- Pushes the outer sleeve of an exoskeleton's middle finger, so that the middle joint bends as the knuckle does.
- Datum: knuckle axis, in the inner sleeve's frame; x out of the finger's back, z along it.
- Pivot A, on a coupler: (17, 8) with the finger open, (17.2, 18.8) closed.
- Pivot B, on the outer sleeve: (18, 50.8) open, (10.2, 61.1) closed.
- Both are M3 screws; A has a 3 mm plain shank, B is threaded along its length. The faces beside the link are in one plane; nuts close the other side 2.2 mm away.
- Obstacle: the inner sleeve's back, at x 11.2 beside the link, up to z 42.5.
- Obstacle on the outer side, in the link's own plane: an M3 nut centred on (27, 13.2), 6.4 mm across its corners.
- Thrust: 7 N in a normal grip, 31 N at stall.
- Dry rooms. One per product, 20 a year.

A straight bar 6 mm wide fails here. With the finger closed, its inner edge would lie at about x 10.2 where the sleeve's back ends at x 11.2. So the link arches 6 mm outward between pivots 42.8 mm apart, which leaves about 5 mm there. It can't arch much further: with the finger open, its outer edge passes the nut at (27, 13.2) by about 0.4 mm.

The arch costs bending: at stall 31 × 6 / (2 × 6² / 6) = 15.5 MPa, plus 2.6 MPa of thrust. PLA carries this along the layers, so the link is filament-printed flat.

Thickness is 2 mm, which leaves 0.2 mm of running room. Sideways it would buckle at roughly 65 N (π² × 3,000 × 4 / 42.8²), twice the stall thrust. Both holes are reamed to 3.05 mm to turn on the screws.

CAD program (build123d, mm):

```python
"""Middle curved link, drawn flat with the finger open: x is the brief's x, y its z; the thickness runs along z."""

from collections import namedtuple
from build123d import *

PIVOT_HOLE = 3.05
Finger = namedtuple("Finger", "name y z fan pip tip mid back boss bow width depth corner finger_d servo servo_turn crank sweep")
MIDDLE = Finger("Middle", -4.4, 106.9, 4, 46, 51, 1, 11.5, 18, 6, 21, 22, 3.3, 15.5, (-4.4, 36), 0, -53, -112)
HOOK_END = Vector(17, 8)
CURVED_T = 2
LINK_W = 6


def boss_of(f):
    return Vector(f.boss, f.pip + 4.8)


def discs(d, *centres, mode=Mode.ADD):
    with Locations(*centres):
        Circle(d / 2, mode=mode)


def holes(d, *centres):
    discs(d, *centres, mode=Mode.SUBTRACT)


f = MIDDLE

with BuildPart() as p:
    with BuildSketch():
        with BuildLine(mode=Mode.PRIVATE):
            bow = SagittaArc(HOOK_END, boss_of(f), -f.bow)
        SlotArc(bow, LINK_W)
        holes(PIVOT_HOLE, HOOK_END, boss_of(f))
    extrude(amount=CURVED_T)

result = p.part
```
